- Removable frame under the main brush of a robot vacuum. It borders the suction slot and holds the brush's free end up. It comes off by hand, without tools.
- Datum: brush axis; x forward, y along the axis, z up, in mm. Floor at z = -20.
- Brush: 40 diameter over its bristles, which stand at y = -75.7 to 79.7; core with bristle strips 24 diameter, y = -77 to 81.
- Housing flange: underside z = -13, x = -25 to 26, y = ±84.
- Front ledges: 2 thick on the flange's level, front edge x = 27.5, 10 wide at y = ±50.
- Rear eyes in the same level: x = -28.5 to -25, 6.6 wide at y = ±50.
- Brush bearing: 11.8 square, underside z = -5.9, held at y = 84 to 86; pushes down with up to 9 N.
- Rubber wiper: 152 × 7 × 1, upright, reaching the floor, its back at x = -18.3.
- Opening in the chassis: x = -31.9 to 30, y = -99 to 91, with two notches to x = 34, 14 wide at y = ±50, into which the hooks move forward to come free.
- 50,000 a year, among grit and hair.

Hand removal calls for catches that belong to the part itself, so the guard is one ABS injection moulding with hooks in front and spring latches behind.

The frame is 2 mm thick, with its underside 5 mm above the floor. Its slot is 36.7 mm wide; at that height the brush measures 26 mm across, which leaves about 5 mm in front for dirt, and 4 mm between brush and wiper behind. A rib along the rear edge reaches 1.5 mm lower and gives the wiper more height to be glued to.

Two hooks reach over the front ledges. Their undersides slope 15°, so the guard can swing down before it unhooks.

Each latch is an arm 2 mm thick, with 20 mm from root to barb, and catches by 0.8 mm. Pressed in by 1.15 mm, it strains at the root by 1.5 × 2 × 1.15 / 20² = 0.9%, which ABS bears repeatedly.

A tongue rises to the bearing's underside. The barbs are formed from below through openings, so the mould needs no slide.

The model, in CadQuery:

```python
"""Brush guard. Frames the suction slot and holds the brush's bearing up. It hooks over the housing's front ledges; two thumb latches at the back spring into the rear eyes."""

from math import radians, tan
import cadquery as cq

WALL = 2
DRAFT = 0.6
ROLLER_D = 40
CORE_Y = (-77, 81)
ROLLER_Z = ROLLER_D / 2  # the brush's axis above the floor; the housing rests on the bristles, and its weight may sink it 1.6 into them
TUNNEL_Y = 84
TUNNEL_Z = 7
TUNNEL_FLANGE = (-25, 26)
IDLER_W = 11.8
GUARD_SLOT_X, GUARD_RIB_Z, GUARD_HOOK_Y, GUARD_HOOK_W, GUARD_LEDGE_X, GUARD_SWING = 18.3, 3.5, 50, 10, 27.5, 15
LATCH_X = (-28.3, -26.3)
LATCH_L = 20
LATCH_W = 6
LATCH_Z = (3, 4, 10)
LATCH_BARB = 0.8


def prism(x0, x1, y0, y1, z0, z1, taper=0, r=0):
    """The rectangle, drawn at z0, extruded to z1 and narrowing on its way. r rounds its corners."""
    outline = cq.Sketch().rect(x1 - x0, y1 - y0)
    if r:
        outline = outline.vertices().fillet(r)
    plane = cq.Workplane("XY", origin=((x0 + x1) / 2, (y0 + y1) / 2, z0))
    return plane.placeSketch(outline).extrude(z1 - z0, taper=taper)


def section(points, y, width):
    """An outline in x and z, extruded to a width centred on y."""
    return cq.Workplane("XZ", origin=(0, y, 0)).polyline(points).close().extrude(width / 2, both=True)


def guard_barbs():
    """Sections of a hook's barb, which slopes so that the guard can swing under it, and of a latch's."""
    catch, post, back = TUNNEL_Z + WALL + 0.1 - ROLLER_Z, GUARD_LEDGE_X + 0.2, LATCH_X[0]
    tip = back - 0.2 - LATCH_BARB
    return ([(post, catch), (post - 2.2, catch + 2.2 * tan(radians(GUARD_SWING))), (post - 2.2, catch + 2.4), (post + 0.5, catch + 2.4), (post + 0.5, catch)],
            [(back + 0.5, catch), (tip, catch), (tip, catch + 0.4), (back + 0.2, catch + 2.4), (back + 0.5, catch + 2.4)])


LATCH_ROOT_Y = GUARD_HOOK_Y - LATCH_L

floor, (hook, latch) = TUNNEL_Z - ROLLER_Z, guard_barbs()
(tab_z, low, high), top, front, tip_y = (z - ROLLER_Z for z in LATCH_Z), hook[2][1], GUARD_LEDGE_X + 0.2 + WALL, GUARD_HOOK_Y + LATCH_W / 2

guard = prism(TUNNEL_FLANGE[0], front, -TUNNEL_Y + 0.2, TUNNEL_Y + 2.4, floor - WALL, floor, r=2)

# the idler's tab, with sloping flanks
guard = guard.union(prism(-IDLER_W / 2 + 0.2, IDLER_W / 2 - 0.2, TUNNEL_Y + 0.2, TUNNEL_Y + 2.2, floor, -IDLER_W / 2, DRAFT))
for s in (1, -1):
    flank = [(s * IDLER_W / 2, floor + 1), (s * 3.5, -IDLER_W / 2), (s * IDLER_W, -IDLER_W / 2)]
    guard = guard.cut(section(flank, TUNNEL_Y + 1.5, 3))

# the suction slot and the rib behind it
guard = guard.union(prism(-GUARD_SLOT_X - WALL, 0, CORE_Y[0] + 3.5, CORE_Y[1] - 3.5, floor - WALL, GUARD_RIB_Z - ROLLER_Z))
guard = guard.cut(prism(-GUARD_SLOT_X - 0.04, GUARD_SLOT_X + 0.04, CORE_Y[0] + 1, CORE_Y[1] - 1, GUARD_RIB_Z - ROLLER_Z, floor, DRAFT, r=2))

hook_post = prism(front - WALL, front, GUARD_HOOK_Y - GUARD_HOOK_W / 2, GUARD_HOOK_Y + GUARD_HOOK_W / 2, floor, top, DRAFT).union(
    section(hook, GUARD_HOOK_Y, LATCH_W - 0.4)
)

# each latch: a root that also stops the guard against the flange, a spring arm, a post and a thumb tab
thumb_latch = (
    prism(LATCH_X[0], TUNNEL_FLANGE[0] + 1, LATCH_ROOT_Y - 4, LATCH_ROOT_Y, floor - 0.2, low, DRAFT)
    .union(prism(*LATCH_X, LATCH_ROOT_Y - 2, tip_y, floor - 0.2, low, DRAFT))
    .union(
        prism(LATCH_X[0], TUNNEL_FLANGE[0] - 0.2, LATCH_ROOT_Y - 4, LATCH_ROOT_Y, floor - 0.2, high, DRAFT)
        .union(prism(*LATCH_X, LATCH_ROOT_Y - 2, tip_y - LATCH_W - 4, floor - 0.2, high, DRAFT))
    )
    .union(prism(*LATCH_X, tip_y - LATCH_W, tip_y, floor - 0.2, top, DRAFT))
    .union(prism(LATCH_X[0] + 0.2, LATCH_X[1] - 0.2, tip_y - 12, tip_y - 0.2, low, tab_z, 1))
    .union(section(latch, GUARD_HOOK_Y, LATCH_W - 0.4))
)

for piece in (hook_post, thumb_latch):
    guard = guard.union(piece).union(piece.mirror("XZ"))

# under the barbs of the guard's two hooks, where the mould's lower half rises to form them
under_hook = [(hook[0][0], floor - WALL), *hook[:2], (hook[1][0] - 0.3, hook[1][1]), (hook[1][0] - 0.3, floor - WALL)]
for y in (GUARD_HOOK_Y, -GUARD_HOOK_Y):
    guard = guard.cut(section(under_hook, y, LATCH_W + 0.6))

result = guard
```
